- The port where a water-cooled power cable joins a welding torch: 500 A in, water out.
- Cable end: male M10 x 1, 6 mm of thread, with a 90 degree cone nose that must both seal and make contact. Tightened to 5 N m.
- Torch side: a copper tube, 6.35 mm outside and 4 mm inside, which is too soft to take the tightening torque.
- Datum: the tube's axis. A wire conduit, 11 mm across, runs parallel to it 12 mm above. Two 8 mm hoses pass 12 mm to either side, 3 mm above. The cable is tightened before conduit and hoses go on, since they leave no room for a spanner.
- Water at 5 bar, 1.25 l/min.
- 500 a year.

The conduit leaves 6.5 mm above the axis (12 less 5.5). A standard 12.7 mm hexagon with a flat turned up needs 6.35 mm, so it just passes, and it gives the second spanner its hold. A corner turned up would reach 7.3 mm and foul.

The piece is sawn from brass hexagon bar and turned, 12.5 mm long. Brass threads cleanly, conducts well enough over this length and brazes to copper.

From the front, a 6.5 mm socket takes the tube 3.5 mm deep. A 4 mm bore carries on the tube's own, then opens in a 90 degree cone to 6 mm, which is the seat for the cable's nose. No washer is needed. Behind it come the tap's run-out and 6 mm of M10 x 1.

The wall over the thread is 1.35 mm at the flats. At 5 N m the pull is about 2.5 kN (T/0.2d), over 61 mm² some 41 MPa.

CAD program (CadQuery, mm):

```python
"""Power fitting."""

import math
import cadquery as cq

EDGE = 0.3
FINE_PITCH = 1
TAP_LEAD = 1.5  # pitches of drilled hole beyond a thread
POWER_BORE, POWER_SOCKET = 4, 6.5
FITTING_FLATS, FITTING_LENGTH = 12.7, 12.5  # 1/2 inch hexagon; a flat faces the wire's axis, so that the conduit passes straight over it
FITTING_THREAD, FITTING_TAP_DEPTH, FITTING_TUBE_DEPTH = 10, 6, 3.5  # M10 x 1
FITTING_SEAT_D, FITTING_SEAT_ANGLE = 6, 90  # the water-cooled cable's nose seals and makes contact in this cone


def cone(large, small, angle=118):
    """Length of a drill's cone between two diameters."""
    return (large - small) / 2 / math.tan(math.radians(angle / 2))


FITTING_TAP_DRILL = FITTING_THREAD - FINE_PITCH
FITTING_FLOOR = FITTING_LENGTH - FITTING_TAP_DEPTH - TAP_LEAD * FINE_PITCH
FITTING_INSIDE = [
    (POWER_SOCKET + 2 * EDGE, 0), (POWER_SOCKET, EDGE), (POWER_SOCKET, FITTING_TUBE_DEPTH), (POWER_BORE, FITTING_TUBE_DEPTH),
    (POWER_BORE, FITTING_FLOOR - cone(FITTING_SEAT_D, POWER_BORE, FITTING_SEAT_ANGLE)), (FITTING_SEAT_D, FITTING_FLOOR), (FITTING_TAP_DRILL, FITTING_FLOOR),
    (FITTING_TAP_DRILL, FITTING_LENGTH - FITTING_TAP_DEPTH), (FITTING_THREAD, FITTING_LENGTH - FITTING_TAP_DEPTH), (FITTING_THREAD, FITTING_LENGTH)]


def half_section(profile):
    """The outline between a profile and the z axis."""
    points = [(0, profile[0][1]), *[(d / 2, z) for d, z in profile], (0, profile[-1][1])]
    return cq.Workplane("XZ").polyline(points).close()


inside = half_section(FITTING_INSIDE).revolve(360, (0, 0, 0), (0, 1, 0))

fitting = (
    cq.Workplane("XY")
    .polygon(6, FITTING_FLATS / math.cos(math.pi / 6))
    .extrude(FITTING_LENGTH)
    .cut(inside)
)

result = fitting
```
